An electrical cabinet hangs on the side of a cast machine base, with a gap behind it for cables. Four of these pieces hold that gap at its upper fixing points.

- Gap between the cabinet's back and the base: 21.5 mm.
- Cabinet back: 1.5 mm sheet with 9 mm holes, one for each M8 screw.
- Base: a milled band 45 mm high, with M8 threads 23 mm below its top edge.
- The loaded cabinet weighs about 30 kg, its centre about 140 mm out from the base. Rubber buffers 241 mm below the screws take the push at the bottom.
- Needed: 480 a year.

The hanging load is small. Four points share 294 N of weight, and the cabinet's tilt pulls on the screws with 294 x 140 / 241 = 170 N in all. What the piece really feels is the M8 screw's clamping force, perhaps 16 kN.

A plain ring answers that: 25 mm outside, 9 mm bore, 21.5 mm long. Its end face is 427 mm², so full clamping presses with about 37 MPa, easy for S235. The broad face also backs up the thin sheet round the hole, and it stays well inside the 45 mm milled band.

Bright bar already has a good outside, so each piece is only drilled and parted off. Length is the one size that matters, because all four must hold the cabinet parallel to the base.

The part in CadQuery (millimetres):

```python
"""Cabinet spacer."""

import cadquery as cq

CLEARANCE = {3: 3.4, 4: 4.5, 5: 5.5, 6: 6.6, 8: 9, 10: 11, 12: 13.5}

DECK_X = (5, 995)
CABINET = (-16.5, 12, 118)
SPACER_D, SPACER_L = 25, DECK_X[0] - CABINET[0]

spacer = (
    cq.Workplane("XY")
    .circle(SPACER_D / 2)
    .circle(CLEARANCE[8] / 2)
    .extrude(SPACER_L)
)

result = spacer
```
